- Two of these hold a pallet truck's lifting frame upright, parallel to the lift levers below.
- Each joins a 20 mm pin on the frame to one on the tower. With the forks down, the tower's pin is 180 mm ahead of the frame's and 60 mm higher; with them up, 60 mm lower.
- Both pins sit in forks 27 mm wide between the cheeks, where a thrust washer and a shim, 3.5 mm together, go on each side.
- The link passes a slot in the tower's back wall, 70 mm ahead of the frame's lowered pin. The slot reaches from that pin's height to 122 mm above it.
- 5 kN, push or pull. No greasing.
- 600 a year.

Equal and parallel arms keep the frame upright, so the pin distance is fixed at √(180² + 60²) = 189.7 mm. What remains is a straight bar with two eyes.

I cut it from 19.05 mm S355. With the washers and shims that fills the 27 mm fork to within 1 mm. Both ends have an 18 mm radius and the sides run straight between them. At 36 mm high, the sloping link keeps 4 mm to the slot's lower end and 6 mm to its upper one.

The eyes are reamed to 23 mm for wrapped dry bushes, 15 mm long, which need no grease. They see 5,000 / (20 x 15) = 17 MPa. Round each bush 6.5 mm of steel remain, at 20 MPa.

Nothing is welded to the link, so both bores are finished on the flat piece. It is then tumbled and powder-coated, with both bores plugged, since a coat in them would spoil the bushes' press fit.

The model, in FreeCAD:

```python
"""Upper link."""

import FreeCAD as App
import Part
from FreeCAD import Vector

LINK_T = 19.05
ARM = (180, 60)  # lever and upper links, from the fork frame to the chassis
BUSH_OD = 23


def lobe(a, b, r):
    """Two circles and the tangents between them."""
    way = (b - a).normalize() * r
    side = way.cross(Vector(0, 1, 0))
    return Part.Wire([
        Part.LineSegment(a + side, b + side).toShape(),
        Part.Arc(b + side, b + way, b - side).toShape(),
        Part.LineSegment(b - side, a - side).toShape(),
        Part.Arc(a - side, a - way, a + side).toShape(),
    ])


def holes(d, *places):
    return [Part.makeCylinder(d / 2, LINK_T, place, Vector(0, 1, 0)) for place in places]


start = Vector(0, -LINK_T / 2, 0)
end = Vector(ARM[0], -LINK_T / 2, ARM[1])

link = Part.Face(lobe(start, end, 18)).extrude(Vector(0, LINK_T, 0))
link = link.cut(holes(BUSH_OD, start, end))

result = link
Part.show(result)
```
